We need a piece to close the back of a small two-pole screw plug, 10,000 a year, UL 94 V-0. Datum: x forward from the plug's rear, y up from its underside; poles at z ±1.75.

The housing's seat is 6.6 wide, y 0.7 to 10.4, and 2.9 deep. Above y 6.4 its back slopes forward, reaching x 1.3 at the roof. There are windows 1.5 wide at each pole: in the roof from x 1.9 to 2.75, and in the floor from x 6.0 to 6.85. Ahead of the seat each pole has its own room, 2.9 wide and ending at x 6.9, with its floor at y 0.75.

Each contact's tail, 1.9 wide and 0.3 thick, lies at y 4.7 to 5.0, ends at x 1.75 and must be kept from turning. Wires with 0.9 square ferrules enter below it. The clamp cages (x 3.0 to 6.8) must stop at y 1.5 when opened. A cable tug pushes the piece backwards with 22 N.

The cover has to snap in, hold 22 N and stop the cages, so I let two legs do all three. They run forward under the cages with their tops at y 1.5 at the root, and their hooks drop 0.35 mm into the floor windows. Bearing on the hooks alone is 22 / (2 × 1.3 × 0.35) = 24 MPa. The legs thin from 0.7 to 0.5 mm to spread the bending. A uniform leg would strain 3.4% while snapping in, so the fit needs a trial.

Two lugs catch in the roof. A slot 1 mm high below them leaves a 0.6 mm strap that gives way as they pass.

Wire entries are 1.5 x 1.8 mm inside and widen outwards to guide the ferrules. Seats 2.0 mm wide hold the contact tails.

It is moulded in PA6 V0 in a plain two-part tool, because nothing is undercut along x.

CAD program (CadQuery, mm):

```python
"""Plug cover."""

import math

import cadquery as cq

PLAY = 0.05
PLUG_PITCH = 3.5
PLUG_H = 11.1
SLOPE_Y, SLOPE_X, PLUG_WALL = 6.4, 1.3, 0.7
PIN_Y = 5.9
LUG_X, LUG_L, LUG_W, LUG_H = 2.1, 0.6, 1.3, 0.3
COVER_X, ENTRY_H, ENTRY_W, WIRE_TAPER, BAR_TAIL, BAR_SEAT_H = 2.9, 1.8, 1.5, 4, 1.2, 0.8
STRAP_T, STRAP_SLOT, STRAP_LUG_W, LUG_R = 0.6, 1, 0.8, 1
LEG_W, LEG_T, LEG_TIP, LEG_HOOK, LEG_CATCH = 2.6, 0.7, 0.5, 6.2, 0.35
SEAT_ROOM = 6.6
PLUG_FORK = dict(t=0.3, r=0.6, w=2.4, start=5.6, root=7.9, leaf=3.8, gap=0.3, flare=0.8)
BAR_W = 1.9
BAR_Y = PIN_Y - PLUG_FORK["w"] / 2
PLUG_POLES = (PLUG_PITCH / 2, -PLUG_PITCH / 2)


def wire_entry(z):
    flare = 2 * COVER_X * math.tan(math.radians(WIRE_TAPER))
    return (
        cq.Workplane("YZ", origin=(COVER_X, BAR_Y - PLAY - ENTRY_H / 2, z))
        .rect(ENTRY_H, ENTRY_W)
        .workplane(offset=-COVER_X)
        .rect(ENTRY_H + flare, ENTRY_W + flare)
        .loft(combine=False)
    )


low, high, edge = PLUG_WALL + 2 * PLAY, PLUG_H - PLUG_WALL - PLAY, SEAT_ROOM / 2 - PLAY
part = (
    cq.Workplane("XY")
    .polyline([(0, low), (COVER_X, low), (COVER_X, high), (SLOPE_X, high), (0, SLOPE_Y)])
    .close()
    .extrude(edge, both=True)
)

for z in PLUG_POLES:
    # snap legs, on which the open cages stop
    leg = (
        cq.Workplane("XY", origin=(0, 0, z))
        .polyline([(COVER_X, low), (LEG_HOOK + LUG_L, low), (LEG_HOOK + LUG_L, low + LEG_TIP), (COVER_X, low + LEG_T)])
        .close()
        .extrude(LEG_W / 2, both=True)
    )
    # hooks below
    hook = (
        cq.Workplane("XY", origin=(0, 0, z))
        .polyline([(LEG_HOOK, low), (LEG_HOOK, low - PLAY - LEG_CATCH), (LEG_HOOK + LUG_L, low)])
        .close()
        .extrude(LUG_W / 2, both=True)
    )
    part = part.union(leg).union(hook)

# lugs above, at the inner ends of their windows
for side in (1, -1):
    lug = (
        cq.Workplane("XY", origin=(0, 0, side * (PLUG_PITCH - LUG_W + STRAP_LUG_W) / 2))
        .moveTo(LUG_X + LUG_L, high)
        .lineTo(LUG_X, high)
        .lineTo(LUG_X, high + PLAY + LUG_H)
        .radiusArc((LUG_X + LUG_L, high), LUG_R)
        .close()
        .extrude(STRAP_LUG_W / 2, both=True)
    )
    part = part.union(lug)

# A slot leaves the lugs on a strap, which gives way as they pass under the housing's roof
slot = (
    cq.Workplane("YZ", origin=(0, high - STRAP_T - STRAP_SLOT / 2, 0))
    .rect(STRAP_SLOT, 2 * (edge - STRAP_T))
    .extrude(COVER_X)
    .edges("|X")
    .fillet(STRAP_T / 2)
)
part = part.cut(slot)

for z in PLUG_POLES:
    part = part.cut(wire_entry(z))

# seats that carry the bars' tails and keep them from turning
for z in PLUG_POLES:
    seat = cq.Workplane("XY", origin=(COVER_X - BAR_TAIL, BAR_Y - 2 * PLAY, z)).box(
        BAR_TAIL, BAR_SEAT_H, BAR_W + 2 * PLAY, centered=(False, False, True)
    )
    part = part.cut(seat)

result = part
```
